In the gearbox of a toy's water pump, this compound gear passes the drive from one nylon gear to the next. It turns on a fixed 2 mm steel pin between a seat, taken as the datum, and a wall 11.2 mm from it. The driven wheel has 48 teeth, shifted −0.3, and lies 0.4 to 3.4 mm from the seat. The driving pinion has 10 teeth, shifted +0.3, and lies 3.6 to 7.2 mm from it. Both are module 0.5, 20°, greased, with axes 14.5 mm away. The driving gear also has a large wheel, 24.7 mm across, which runs past this gear's sleeve 7.2 to 10.2 mm from the seat and must clear it. The gear turns at about 410 rpm and carries 25 mN·m at the end of each pump stroke; a jam can bring 63 mN·m for a moment. It must last 28,500 strokes. 100,000 a year.

At 14.5 mm and module 0.5 each mesh shares 58 teeth. That gives 10 on the small end and 48 on the large, with shifts opposite to their partners'.

Acetal suits both nylon neighbours, since unlike plastics wear less on each other. One moulding carries both sets of teeth and parts between them.

The small teeth decide the strength. If one took 25 mN·m at its tip, 7.9 N would bend a 0.75 mm root over 3 mm of face at 32 MPa. That is about half of acetal's yield. A jam would reach some 80 MPa on the same basis, so it needs a test.

The large wheel has a 1.6 mm web behind its 3 mm face, which keeps the sections even and the wheel round. A sleeve carries the gear on to the far wall: 10.8 mm long in all, with 0.4 mm of float. It is 3.9 mm across at its thickest, and so clears the driving gear's large wheel by 14.5 − 12.35 − 1.95 = 0.2 mm. The bore runs on a land at each end, 2.18 and 2.10 mm across, with the mould's draft between them.

The model, in CadQuery:

```python
"""Second gear, along z from its small end at z = 4. The seat, the brief's datum, is at z = 3.8 and the far wall at z = 15."""

import math
import cadquery as cq

GEAR_BORE = 2.1
LEAD_IN = 0.4
MODULE = 0.5
BACKLASH = 0.08
PINION_SHIFT = 0.3
PINION_TEETH = 10
WHEEL_TEETH = 48
GEAR_W = 3
SLEEVE_D = 3.8
SECTOR_Y = 4.2
SECOND_Y = 7.6
CASE_RIGHT = 15


def polar(radius, angle):
    return radius * math.cos(math.radians(angle)), radius * math.sin(math.radians(angle))


def turned(points):
    """A body of revolution about z from (radius, z) points."""
    return cq.Workplane("XZ").polyline(points).close().revolve(360, (0, 0, 0), (0, 1, 0))


def flank_of(module, count, shift):
    """The root radius of an involute wheel, and (radius, half angle) of a tooth from its base circle to its tip."""
    pitch, pressure = module * count / 2, math.radians(20)
    base, tip = pitch * math.cos(pressure), pitch + module * (1 + shift)
    thickness = module * (math.pi / 2 + 2 * shift * math.tan(pressure)) - BACKLASH / 2
    rise = []
    for r in (base, (base + tip) / 2, tip):
        a = math.acos(base / r)
        rise.append((r, math.degrees(thickness / pitch / 2 + math.tan(pressure) - pressure - math.tan(a) + a)))
    return pitch - module * (1.25 - shift), rise


def toothed(count, shift, z0, z1):
    """A spur wheel with a tooth on +x."""
    root, rise = flank_of(MODULE, count, shift)
    (base, base_a), (mid, mid_a), (tip, tip_a) = rise
    step = 360 / count
    profile = cq.Workplane("XY", origin=(0, 0, z0)).moveTo(*polar(root, step - base_a))
    for angle in (-k * step for k in range(count)):
        profile = (
            profile.lineTo(*polar(root, angle + base_a))
            .lineTo(*polar(base, angle + base_a))
            .threePointArc(polar(mid, angle + mid_a), polar(tip, angle + tip_a))
            .lineTo(*polar(tip, angle - tip_a))
            .threePointArc(polar(mid, angle - mid_a), polar(base, angle - base_a))
            .lineTo(*polar(root, angle - base_a))
        )
    return profile.close().extrude(z1 - z0)


z = SECOND_Y
start = SECTOR_Y - 0.2
small = toothed(PINION_TEETH, PINION_SHIFT, start, SECOND_Y)

end, land, drafted = CASE_RIGHT - 0.2, 3, 4.6
top = z + GEAR_W
slope = math.tan(math.radians(0.5))

recess = turned([
    (3, top),
    (3.2, z + 1.6),
    (WHEEL_TEETH * MODULE / 2 - 2.4, z + 1.6),
    (WHEEL_TEETH * MODULE / 2 - 2.2, top),
])

sleeve_r = (SLEEVE_D + 0.1) / 2
sleeve = turned([(0, top), (sleeve_r, top), (sleeve_r - (end - top) * slope, end), (0, end)])

# the bore runs on a land at each end, and has draft between them
r, wide = GEAR_BORE / 2, GEAR_BORE / 2 + drafted * slope
mouth = (GEAR_BORE - 0.2) / 2 + LEAD_IN
bore = turned([
    (0, start),
    (mouth, start),
    (wide, start + mouth - wide),
    (wide, end - land - drafted),
    (r, end - land),
    (r, end),
    (0, end),
])

result = (
    toothed(WHEEL_TEETH, -PINION_SHIFT, z, top)
    .union(small)
    .cut(recess)
    .union(sleeve)
    .cut(bore)
)
```
